A robot backs onto its dock and charges at 4 A through two of these, one for each pole.

Each sits in a 5.2 mm hole in the robot's plastic back wall, which is 3.3 mm thick. The hole's centre on the outer face is the datum. The dock's sprung pin presses on the part from outside and can land 5 mm off centre in any direction. The charging lead joins it inside, where 20 mm of depth from the outer face is free.

An infrared receiver in a 5 mm hole sits 18 mm to one side and must stay uncovered. The contact face is wiped with disinfectant and meets the pin several times a day. We need 1000 a year.

The pin can miss by 5 mm, so the face is a disc 16 mm across whose flat measures 14 mm inside a 1 mm chamfer. That leaves 2 mm to spare all round, and the disc's edge stays 7.5 mm from the receiver's hole.

Disc and stud are one piece of free-cutting brass, turned from bar and nickel plated against wiping and wear. The disc is 3 mm thick and clamps the wall from outside. The M5 stud is 12 mm long: 3.3 for the wall, 1 for a washer, 4.7 for a nut, and 3 left over at the lead's end. Those 3 are too short for the lead's ring terminal, 1 thick, and a second nut. Under the single nut the terminal would be clamped through the plastic wall, which creeps, and the joint would work loose and heat up. So two thin M5 nuts, 2.7 high, must take the place of the one, with the terminal between them: 3.3 + 1 + 2.7 + 1 + 2.7 makes 10.7, and the stud can stay at 12.

Behind the disc the stud is relieved to 3.8 mm for 2 mm, so the thread can run out and the disc seats flat. This is the smallest section, 11 mm², and 4 A through it is only 0.35 A/mm².

The model, in CadQuery:

```python
"""Charge contact. A stud with an M5 thread, which the dock's sprung pins meet."""

import cadquery as cq

LEAD_IN = 0.5
CONTACT_D, CONTACT_T, CONTACT_STUD, CONTACT_THREAD, CONTACT_RELIEF = 16, 3, 12, 5, 3.8
CONTACT_PROFILE = [(0, -CONTACT_STUD), (CONTACT_THREAD / 2 - LEAD_IN, -CONTACT_STUD), (CONTACT_THREAD / 2, LEAD_IN - CONTACT_STUD), (CONTACT_THREAD / 2, -2), (CONTACT_RELIEF / 2, -2), (CONTACT_RELIEF / 2, 0),
                   (CONTACT_D / 2, 0), (CONTACT_D / 2, CONTACT_T - 1), (CONTACT_D / 2 - 1, CONTACT_T), (0, CONTACT_T)]

result = cq.Workplane("XZ").polyline(CONTACT_PROFILE).close().revolve(360, (0, 0, 0), (0, 1, 0))
```
